At the tip of a floor sweeper's arm a belt turns a brush, and 4,800 of these short shafts a year join the two. Starting from the floor of the brush hub's bore (10 mm with a flat 4.25 mm from its axis, 9.2 mm deep, held by an M5 screw from below), a bearing of 10 x 19 x 5 mm with a 12.9 mm inner ring lies at 12 to 17 mm, a pulley of 10 mm bore at 18 to 38.2 mm with its set screw at 22 mm, and a bearing of 8 x 19 x 6 mm at 39 to 45 mm, under a ceiling at 46 mm. A jam can put 3 N m through it, it runs at 120 rpm in dust, and both bearings and the pulley are fitted at the bench before it enters the arm.

The bench assembly decides the steps. The lower bearing is pressed on from below, and the pulley and then the upper bearing go on from above, so the diameters fall from a collar towards both ends.

The collar is 12.8 mm across and 0.9 mm thick. It separates bearing and pulley and touches only the bearing's inner ring. Above the pulley the shaft steps from 10 to 8 mm. That shoulder stands 0.6 mm above the pulley, so the upper bearing can't clamp it.

I turn it from stainless 303, 45 mm long, with one flat for the hub and one for the set screw. The weakest section is at the hub, where the M5 thread hollows the shaft. A ring of 8.4 mm outside and 5 mm inside fits within it and sees about 30 MPa at 3 N m.

The part in CadQuery (millimetres):

```python
"""Outer spindle. It stands upright, with the floor of the brush hub's bore at z = 57."""

import cadquery as cq

BRUSH_Z = 61
SPINDLE_D, SPINDLE_Z0, PULLEY_Z, COLLAR_D = 10, 57, 75, 12.8


def revolved(profile):
    """A turned piece from its (radius, z) corners."""
    return cq.Workplane("XZ").polyline(profile).close().revolve(360, (0, 0), (0, 1))


TIP_BEARING_Z = 96
COVER_BEARING_Z = 69
BRUSH_THREAD = 11  # depth of the M5 thread in a spindle's end


def outer_spindle_profile():
    r, z0, z1, collar = SPINDLE_D / 2, SPINDLE_Z0, TIP_BEARING_Z + 6, COVER_BEARING_Z + 5.1
    return [(0, z0), (r - 0.4, z0), (r, z0 + 0.4), (r, collar), (COLLAR_D / 2, collar), (COLLAR_D / 2, PULLEY_Z), (r, PULLEY_Z),
            (r, TIP_BEARING_Z - 0.5), (r - 0.3, TIP_BEARING_Z - 0.2), (4, TIP_BEARING_Z - 0.2), (4, z1 - 0.4), (3.6, z1), (0, z1)]


FLATS = [(4.2, SPINDLE_Z0, BRUSH_Z + 6), (4.5, PULLEY_Z + 1, PULLEY_Z + 8)]  # distance from the axis toward +x, from z, to z

profile = outer_spindle_profile()

spindle = revolved(profile).cut(
    revolved([(0, SPINDLE_Z0), (2.5, SPINDLE_Z0), (2.5, SPINDLE_Z0 + BRUSH_THREAD), (2.1, SPINDLE_Z0 + BRUSH_THREAD),
              (2.1, SPINDLE_Z0 + BRUSH_THREAD + 2), (0, SPINDLE_Z0 + BRUSH_THREAD + 3.26)]))

for x, z0, z1 in FLATS:
    spindle = spindle.cut(cq.Workplane(origin=(x, 0, z0)).box(20 - x, 40, z1 - z0, centered=(False, True, False)))

result = spindle
```
